This tyre is for a rover that steers by skidding, so it is dragged sideways in every turn, on grass, gravel and concrete. Its outside diameter must be 135 mm, as gearing and ground clearance depend on it.

Measure from the wheel's middle plane. The plastic rim has two channels, each 60 mm in diameter at the bottom and running from 16.5 to 22.5 mm on either side. The outer flanges are 68 mm in diameter and the inner ribs 66 mm. A foam ring, 118 mm outside and 40 mm wide, goes inside the tyre and helps to carry the load.

The box's wall is 46 mm inboard, and there is 59 mm of room outboard. The loaded rover weighs 9 kg, about 22 N a wheel at rest, and each wheel drives with up to 0.74 N m. Temperatures are 0 to 40 °C. Four go on each rover, so 800 a year.

Natural rubber suits the scrubbing, and 800 a year justifies a compression mould. The hollow inside is formed by a loose core, which comes out with the tyre and is then freed from it.

The foam helps to carry the load, so the carcass can be a thin, flexible 2 mm shell, 126 mm in diameter. Lugs 4.5 mm high bring it to 135 mm. There are 22 on each side, staggered by half a pitch and slanted into a chevron, so they bite both forward and sideways. They narrow from about 9 mm at the root to under 6 mm at the top, which helps them leave the mould. They run down the shoulders, where the tyre is 66 mm wide, and leave 13 mm to the box.

The shell is thinnest where it passes over the rim's flanges, at about 1.2 mm. If a sideways drag of 22 N, as much as the wheel's load, hung on only a quarter of the way round, some 55 mm, the rubber there would see about 0.35 MPa. Natural rubber stands more than 10 MPa.

Two 6 mm beads fill the rim's channels. Their bore is 59.6 mm, so they are stretched by 0.4 mm and then glued. The drive torque puts only about 25 N round the beads.

The part in CadQuery (millimetres):

```python
"""Tyre. A thin carcass with staggered chevron lugs."""

from math import asin, cos, degrees, radians, sin
import cadquery as cq

TYRE_D = 135
AXLE_Z = TYRE_D / 2
RIM_D = 68
RIM_W = 50
RIM_LIP = 2.5
BEAD_D = 60
BEAD_W = 6
RIB_D = 66
LUGS, LUG_H, LUG_W, LUG_SWEEP, LUG_KNEE, LUG_FOOT = 22, 4.5, 10, 15, 27, (48, 33)
TYRE_WALL, CROWN_R, CROWN_ANGLE, SHOULDER_R, SIDE_R, SIDE_ANGLE = 2, 62, 20, 16, 12, 60
BEAD_GRIP = 0.4


def polar(r, angle, x=0, y=0):
    return x + r * cos(radians(angle)), y + r * sin(radians(angle))


def tyre_body(inset, radius=TYRE_D / 2 - LUG_H):
    """All that lies inside the carcass, inset from its outer face, down to the axis."""
    crown = (radius - CROWN_R, 0)
    shoulder = polar(CROWN_R - SHOULDER_R, CROWN_ANGLE, *crown)
    wall = polar(SHOULDER_R - SIDE_R, 90, *shoulder)
    bead = RIM_W / 2 - RIM_LIP - (TYRE_WALL if inset else 0)
    toe = (RIM_D / 2 + 0.2 + inset / 2, bead)
    top = [
        polar(CROWN_R - inset, CROWN_ANGLE, *crown),
        polar(SHOULDER_R - inset, (CROWN_ANGLE + 90) / 2, *shoulder),
        polar(SHOULDER_R - inset, 90, *shoulder),
        polar(SIDE_R - inset, 90 + SIDE_ANGLE / 2, *wall),
        polar(SIDE_R - inset, 90 + SIDE_ANGLE, *wall),
        toe,
    ]
    low = [(x, -y) for x, y in top]
    return (
        cq.Workplane("XZ")
        .moveTo(*low[0])
        .threePointArc((radius - inset, 0), top[0])
        .threePointArc(top[1], top[2])
        .threePointArc(top[3], top[4])
        .lineTo(*top[5])
        .lineTo(0, bead)
        .lineTo(0, -bead)
        .lineTo(*low[5])
        .lineTo(*low[4])
        .threePointArc(low[3], low[2])
        .threePointArc(low[1], low[0])
        .close()
        .revolve(360, (0, 0, 0), (0, 1, 0))
    )


def make_lug():
    """One tread bar: it slants over the crown, and runs straight down the shoulder."""
    crown_r = CROWN_R + LUG_H
    knee = degrees(asin(LUG_KNEE / crown_r))
    tread = (
        cq.Workplane("XZ")
        .moveTo(AXLE_Z, 0)
        .threePointArc(polar(crown_r, knee / 2, AXLE_Z - crown_r), polar(crown_r, knee, AXLE_Z - crown_r))
        .lineTo(*LUG_FOOT)
        .lineTo(RIM_D / 2, LUG_FOOT[1])
        .lineTo(RIM_D / 2, 0)
        .close()
        .revolve(360, (0, 0, 0), (0, 1, 0))
        .cut(tyre_body(TYRE_WALL / 2))
    )
    half = [(LUG_FOOT[0], 0.3 * LUG_W), (AXLE_Z - 2 * LUG_H, 0.6 * LUG_W), (AXLE_Z + LUG_H, 0.12 * LUG_W)]
    slant = cq.Vector(*polar(AXLE_Z, LUG_SWEEP), -LUG_KNEE - 1) - cq.Vector(AXLE_Z, 0, 0)
    bar = (
        cq.Workplane("XY", origin=(0, 0, LUG_KNEE))
        .polyline(half + [(x, -y) for x, y in half[::-1]])
        .close()
        .extrude(LUG_KNEE)
        .edges("|Z")
        .edges("<X")
        .fillet(2.5)
    )
    slanted = cq.Solid.extrudeLinear(bar.faces("<Z").val(), slant)
    return bar.union(cq.Workplane(obj=slanted)).intersect(tread)


def make_tyre_core():
    """The room inside the tyre; the beads fill the rim's channels, and are stretched onto them."""
    bead = (
        cq.Workplane("XY")
        .workplane(offset=RIM_W / 2 - RIM_LIP - BEAD_W)
        .circle(RIB_D / 2)
        .extrude(BEAD_W)
    )
    bore = cq.Workplane("XY").cylinder(RIM_W - 2 * RIM_LIP, (BEAD_D - BEAD_GRIP) / 2)
    return tyre_body(TYRE_WALL).cut(bead).cut(bead.mirror("XY")).union(bore)


hollow = True

lug = make_lug()
lugs = [lug, lug.mirror("XY")]
tyre = tyre_body(0)
if hollow:
    tyre = tyre.cut(make_tyre_core())
tread_bars = cq.Workplane("XY").newObject(
    [lugs[k % 2].rotate((0, 0, 0), (0, 0, 1), k * 180 / LUGS).val() for k in range(2 * LUGS)]
)

result = tyre.union(tread_bars)
```
